A table football cabinet needs a wall at each end of its 680 mm wide field, 20,000 a year, for dry rooms. Measuring from the wall's centre line and down from the side panels' top edge, the 9 mm field has its surface at 124 mm and reaches 7 mm into the wall, while a 199 mm wide tongue of it floors the goal, through which a 35 mm ball must pass. Screws of 7 x 70 mm, with 1.6 mm washers under their heads, come through the 15 mm sides at 40 and 240 mm down; a ball pocket is held on the outer face by 4.2 mm screws, 16 mm deep, at 93 mm either side and 27 and 227 mm down; and score posts 24 mm wide stand on top at 143 mm either side, each held by a 4.2 mm screw that reaches 21 mm into the board. A 200 N pull on the nearest rod falls mainly on one upper corner screw.

The corner screws set the thickness. In 25 mm MDF a 7 mm screw has 9 mm of board on each side, and about 53 mm of its length is in the wall. Its pilot hole is 5 mm, so that the screw doesn't wedge the board apart. The same thickness gives the 24 mm score posts a full seat.

The board is bought faced and routed with its inner face up. It is 680 x 259 mm, which leaves 1 mm for banding on the top edge. The field's groove is 9.6 mm wide and 7.5 mm deep, so the 9 mm field enters freely and 17.5 mm of board remains behind it.

The goal is cut 200 x 92 mm with 6 mm corners left by the cutter. It reaches below the field, so the tongue passes through. Pilots for the pocket stop at 19 mm and don't break through the inner face. All pilot holes are drilled in a jig.

The part in CadQuery (millimetres):

```python
"""End wall. Lies with its inner face at z = 0."""

import cadquery as cq

FIELD_W = 680
SIDE_T = 15
BAND_T = 1
WALL_T, WALL_H, WALL_Y = 25, 260, -140
WALL_TOP = WALL_Y + WALL_H / 2
FIELD_T, FIELD_Y = 9, -124
GROOVE_W = 9.6
GROOVE_DEPTH = 7.5
GROOVE_Y = FIELD_Y - FIELD_T + GROOVE_W / 2
GOAL_W, GOAL_H, GOAL_Y = 200, 92, -93
GOAL_R = 6  # the cutter rounds the goal's corners
CORNER_YS = (WALL_Y + 100, WALL_Y - 100)
CORNER_L = 70
WALL_PILOT, WALL_PILOT_DEPTH = 5, CORNER_L - SIDE_T + 1  # the screws' core, so that they don't wedge the board
SCREW_PILOT = 3
POCKET_SCREWS, POCKET_SCREW_L = [(x, y) for x in (-93, 93) for y in (-27, -227)], 19
POST_AT = 143
POST_SCREW_L = 25


def groove(span):
    """Takes the edge of the field, and runs on past the span at both ends."""
    length = span + 2 * GROOVE_DEPTH + GROOVE_W
    return cq.Workplane("XY").center(0, GROOVE_Y).slot2D(length, GROOVE_W).extrude(-GROOVE_DEPTH)


def goal_mouth():
    return (
        cq.Workplane("XY")
        .center(0, GOAL_Y)
        .rect(GOAL_W, GOAL_H)
        .extrude(-WALL_T)
        .edges("|Z")
        .fillet(GOAL_R)
    )


CORNER_SEATS = [
    (cq.Workplane("YZ", origin=(FIELD_W / 2, 0, -WALL_T / 2)), [(y, 0) for y in CORNER_YS]),
    (cq.Workplane("ZY", origin=(-FIELD_W / 2, 0, -WALL_T / 2)), [(0, y) for y in CORNER_YS]),
]
POST_SEATS = [(cq.Workplane("ZX", origin=(0, WALL_TOP - BAND_T, -WALL_T / 2)), [(0, -POST_AT), (0, POST_AT)])]
POCKET_SEATS = [(cq.Workplane("YX", origin=(0, 0, -WALL_T)), [(y, x) for x, y in POCKET_SCREWS])]
WALL_HOLES = [(CORNER_SEATS, WALL_PILOT, WALL_PILOT_DEPTH), (POST_SEATS, SCREW_PILOT, POST_SCREW_L), (POCKET_SEATS, SCREW_PILOT, POCKET_SCREW_L)]

wall = (
    cq.Workplane("XY")
    .center(0, WALL_Y - BAND_T / 2)
    .rect(FIELD_W, WALL_H - BAND_T)
    .extrude(-WALL_T)
    .cut(goal_mouth())
    .cut(groove(FIELD_W))
)
for seats, d, depth in WALL_HOLES:
    for plane, points in seats:
        wall = wall.copyWorkplane(plane).pushPoints(points).hole(d, depth)

result = wall
```
